A belt-drive motor on a robot's elbow is bolted to the outside of a cast case, and its four screws need threads inside. The motor must slide 2 mm each way to tighten the belt, so the threads must move with it.

- Screws: M5 × 25, at the corners of a 63.6 mm square about the motor's axis. After the motor's flange and the case floor, 5 mm of each is left.
- Floor holes: 9 mm for each screw, and 76 mm in the middle.
- Room inside: 84 mm along the slide, 81 mm across, with 7 mm corners. Its walls and floor are raw cast, and each may stray by 1.5 mm.
- The motor goes in first, with its pulley on; the pulley's flange is 56 mm across. The threads go in past it, from the open side.
- No spanner reaches in to hold a nut.
- Belt pull is about 50 N.
- Each robot has two such pairs of threads: 600 a year.

Four loose nuts would spin, with no way to hold them. One strip with two threads cannot turn, because each screw holds it for the other. I lay it along the slide, so it moves with the motor and always spans its 9 mm holes with its 14 mm width.

It is laser-cut from 4 mm mild steel, then drilled, tapped and zinc plated. Four millimetres gives five turns of M5 thread, and the screws stand 1 mm through. If the floor is cast 1.5 mm too thick, they reach only 3.5 mm in, which is four turns. That is ample to clamp against a 50 N belt pull, though it is less thread than a full nut, so the screws should not be tightened to their own limit.

At 78 mm long it would have 1 mm to spare at either end of the slide, and a cast wall that strays by 1.5 mm would stop it 0.5 mm short. So it is 76 mm long, which leaves 0.5 mm even then. The room must not shrink with it: I ask the case's designer to keep it at 84 mm by 81 mm. At full slide the strip's end falls 0.3 mm short of a hole's far rim, but it still bears on the floor along both sides of the hole. A shallow arc of 59 mm diameter in the inner edge lets it pass the 56 mm pulley with 1.5 mm of room. The arc stops well short of both threads.

The model, in FreeCAD:

```python
"""J4 nut strip. The origin is midway between its threads, on the face away from the case floor; the motor's axis is at y = -31.8."""

import math
import FreeCAD as App
import Part
from FreeCAD import Vector

J4_SERVO_PCD = 90
NUT_STRIP = (76, 14, 4)
NUT_STRIP_RELIEF = 59
J4_MOTOR_BOLTS_M = 5
NUT_STRIP_HALF = J4_SERVO_PCD / 2 * math.cos(math.radians(45))
NUT_STRIP_BOLTS = [(-NUT_STRIP_HALF, 0), (NUT_STRIP_HALF, 0)]

width, height, thickness = NUT_STRIP
strip = Part.makeBox(width, height, thickness, Vector(-width / 2, -height / 2, 0))
strip = strip.makeFillet(5, [e for e in strip.Edges if e.BoundBox.ZLength > thickness / 2])

relief = Part.makeCylinder(NUT_STRIP_RELIEF / 2, thickness + 2, Vector(0, -NUT_STRIP_HALF, -1))
threads = [Part.makeCylinder(J4_MOTOR_BOLTS_M / 2, thickness + 2, Vector(x, y, -1)) for x, y in NUT_STRIP_BOLTS]
strip = strip.cut([relief] + threads)

result = strip
Part.show(result)
```
